Inside a prosthetic knee a spring-loaded plunger helps to straighten the leg. This rod links the plunger to a swinging toe.

From the plunger's pin, the toe's pin lies 21.0 mm up and 1.0 mm forward when the leg is straight. Both pins are 4 mm steel and are fixed in those parts, so the rod turns on them. It works in slots 4.5 mm wide. The plunger's slot has its floor 4.2 mm below its pin, and the toe's slot has its floor 4.1 mm from its pin.

The thrust is 95 N at rest and about 195 N at most, always pushing. The toe swings 53° at each step. The rod leans up to 4° in swing and 13° in the worst position, and must not touch the slots' floors. It is greased once, at assembly. Yearly need: 1,500.

It is a flat two-eyed link that rocks on steel pins with little grease, so I cut it by laser from 4 mm phosphor bronze plate. Each slot has 0.5 mm to spare. The eyes are drilled and reamed in a jig to 4.05 mm, because a laser edge is too rough for a bearing.

The hole centres are 21.0 mm apart. At 195 N the pressure on a pin is 195 / (4 × 4) = 12 MPa, which is low for bronze.

The eyes have a radius of 3.6 mm. That leaves 1.6 mm of metal round the hole, and clears the plunger's slot by 0.6 mm and the toe's by 0.5 mm.

Between the eyes the rod narrows to 3.6 mm, which gives it room to lean in the slots. The stress there is 195 / 14.4 = 14 MPa. Hollows of 4 mm radius lead from waist to eye.

The model, in CadQuery:

```python
"""Push rod. Pinned to toe and plunger, so nothing scrapes; its eyes are greased."""

import math
import cadquery as cq


def polar(length, angle):
    a = math.radians(angle)
    return cq.Vector(length * math.cos(a), length * math.sin(a))


C = cq.Vector(12, 77)  # pivot on which the toe swings; it and WRIST, the plunger's pin, are (back, up) in the knee's side view
WRIST = cq.Vector(0, 59.5)
ROD_T, ROD_EYE_R, ROD_WAIST, ROD_HOLLOW, ROD_BORE = 4, 3.6, 3.6, 4, 4.05
TOE = polar(13.5, 165)

ROD = C + TOE - WRIST


def push_rod_outline():
    """Two eyes and a waist, along x."""
    length, waist = ROD.Length, ROD_WAIST / 2
    out = waist + ROD_HOLLOW
    reach = ROD_EYE_R + ROD_HOLLOW + 0.02
    along = math.sqrt(reach**2 - out**2)

    # ends of the short tangent between an eye and a hollow
    angle = math.degrees(math.atan2(out, along) + math.acos((ROD_EYE_R + ROD_HOLLOW) / reach))
    eye = polar(ROD_EYE_R, angle)
    hollow = cq.Vector(along, out) - polar(ROD_HOLLOW, angle)

    return (
        cq.Workplane("XY")
        .moveTo(eye.x, -eye.y)
        .lineTo(hollow.x, -hollow.y)
        .tangentArcPoint((along, -waist), relative=False)
        .lineTo(length - along, -waist)
        .tangentArcPoint((length - hollow.x, -hollow.y), relative=False)
        .lineTo(length - eye.x, -eye.y)
        .threePointArc((length + ROD_EYE_R, 0), (length - eye.x, eye.y))
        .lineTo(length - hollow.x, hollow.y)
        .tangentArcPoint((length - along, waist), relative=False)
        .lineTo(along, waist)
        .tangentArcPoint((hollow.x, hollow.y), relative=False)
        .lineTo(eye.x, eye.y)
        .threePointArc((-ROD_EYE_R, 0), (eye.x, -eye.y))
        .close()
    )


rod = (
    push_rod_outline()
    .extrude(ROD_T)
    .faces(">Z")
    .workplane(origin=(0, 0, ROD_T))
    .pushPoints([(0, 0), (ROD.Length, 0)])
    .hole(ROD_BORE)
)

result = rod
```
